- One of two upright lengthwise walls in a transport robot's welded floor pan. It carries the lift shafts and a load wheel's axle.
- Datum: x forward from midway between the shafts; heights from the ground.
- Pan floor at 35, rim at 272. Cross bulkheads, 5 thick, meet the wall from x = ±180 outwards.
- Two 25 mm shafts at x = ±254, height 240, lowered in from above with their flange bearings: two M10 screws each, 99 apart, level. Up to 3.2 kN per bearing.
- Axle, 25 mm, at x = -470, height 100: 1.0 kN. M12 × 1 sensor 36 above it.
- M10 chain-tensioner bolt at x = 46, adjustable from height 168.5 to 228.5.
- M5 screw into the top edge at x = -66.
- In front, a motor swings at 200 radius about x = 430, up to height 165; the wall stands 130 beside that axis.
- Cables cross the wall. Damp surroundings.
- 240 a year.

The wall has to hold bearings and an axle in line, yet let finished shafts drop in. I cut it from 10 mm stainless 304 plate, which welds to the pan and stands the damp. Ten millimetres give the M10 bearing screws a thread as long as their diameter, so no nuts are needed.

Slots 40 wide, open at the top, let the 25 mm shafts down to their height. The bearing screws sit on both sides of each slot. A closed slot, 11 wide, guides the tensioner bolt over its 60 mm.

Three windows with 20 mm corners let cables through and save weight. They stop short of the bulkheads, so both have solid plate to weld to. Left sharp, the windows' edges could chafe the cables, so they are broken by 0.5 mm on both faces before the wall is welded in. The lower front is cut back for the swinging motor, while the upper front runs on to x = 322 to hold the last bearing screw at 303.5.

The laser cuts the outline. The axle's seat is reamed after welding, because heat would pull a finished hole out of line. Cut at 25 mm, it would leave nothing to ream. So the program draws it as the laser cuts it, at 23 mm, which leaves 1 mm all round; once the wall is welded in, the seat is bored true and reamed to 25 mm.

The part in CadQuery (millimetres):

```python
"""Inner wall."""

import math
import cadquery as cq

CLEAR = {3: 3.4, 4: 4.5, 5: 5.5, 6: 6.6, 8: 9, 10: 11, 12: 12.5}  # clearance holes


def corners(x, y):
    return [(x, y), (-x, y), (-x, -y), (x, -y)]


BELLY, TUB_T = 30, 5  # floor clearance; sheet of tub, end walls and bulkheads
FLOOR = BELLY + TUB_T
TUB_TOP = 272
SPINE_T = 10
SPINE_ENDS = (-590, 322)
SPINE_WINDOWS = [(-354, -200, 190), (-160, 5, 235), (66, 165, 235)]  # from x, to x, top
SILL = 60  # lower edge of the windows
WINDOW_BREAK = 0.5  # on the windows' edges, which cables touch
WHEEL_D = 200
AXLE_X = -470
AXLE_D = 25
AXLE_SPARE = 1  # left on all round the axle's seat, which is bored and reamed to AXLE_D after welding
AXLE_Z = WHEEL_D / 2
POLE_R = 36
CHAIN_PITCH = 12.7
CHAIN_H = 11.8
SPROCKET_TEETH = 20
CHAIN_SPAN = 40
SPROCKET_R = CHAIN_PITCH / 2 / math.sin(math.pi / SPROCKET_TEETH)
SHAFT_X = CHAIN_SPAN * CHAIN_PITCH / 2
SHAFT_Z = 240
UNIT_BOLTS = 99
TENSIONER_X = 46
TENSIONER_D = 50
TENSIONER_TRAVEL = 60
TENSIONER_Z = SHAFT_Z - SPROCKET_R - CHAIN_H / 2 - TENSIONER_D / 2
BATTERY_X = -66

rear, front = SPINE_ENDS

# y is the height; the front is cut away for the swinging motor
wall = (
    cq.Workplane("XY")
    .polyline([(rear, FLOOR), (front - 125, FLOOR), (front - 37, SHAFT_Z - 50), (front, SHAFT_Z - 25), (front, TUB_TOP), (rear, TUB_TOP)])
    .close()
    .extrude(SPINE_T)
)

for x0, x1, top in SPINE_WINDOWS:
    window = (
        cq.Workplane("XY", origin=((x0 + x1) / 2, (SILL + top) / 2, 0))
        .rect(x1 - x0, top - SILL)
        .extrude(SPINE_T)
        .edges("|Z")
        .fillet(20)
    )
    wall = wall.cut(window)

# the windows
rims = cq.selectors.BoxSelector(
    (SPINE_WINDOWS[0][0] - 1, SILL - 1, -1),
    (SPINE_WINDOWS[-1][1] + 1, SPINE_WINDOWS[-1][2] + 1, SPINE_T + 1),
)
wall = wall.faces("|Z").edges(rims).chamfer(WINDOW_BREAK)

wall = (
    wall
    # the lift shafts drop in from above
    .pushPoints([(SHAFT_X, TUB_TOP), (-SHAFT_X, TUB_TOP)])
    .slot2D(2 * (TUB_TOP - SHAFT_Z) + 40, 40, 90)
    .cutBlind(SPINE_T)
    # the tensioner's slot
    .pushPoints([(TENSIONER_X, TENSIONER_Z + TENSIONER_TRAVEL / 2)])
    .slot2D(TENSIONER_TRAVEL + CLEAR[10], CLEAR[10], 90)
    .cutBlind(SPINE_T)
    .pushPoints([(x + u, SHAFT_Z) for x, u in corners(SHAFT_X, UNIT_BOLTS / 2)])
    .circle(10 / 2)
    .cutBlind(SPINE_T)
    .pushPoints([(AXLE_X, AXLE_Z)])
    .circle(AXLE_D / 2 - AXLE_SPARE)
    .cutBlind(SPINE_T)
    .pushPoints([(AXLE_X, AXLE_Z + POLE_R)])
    .circle(12 / 2)
    .cutBlind(SPINE_T)
)

# down from the top edge, at the battery
for d, depth in [(5, 14), (4.2, 40)]:
    wall = wall.cut(
        cq.Workplane("XZ", origin=(BATTERY_X, TUB_TOP, SPINE_T / 2)).circle(d / 2).extrude(depth)
    )

result = wall
```
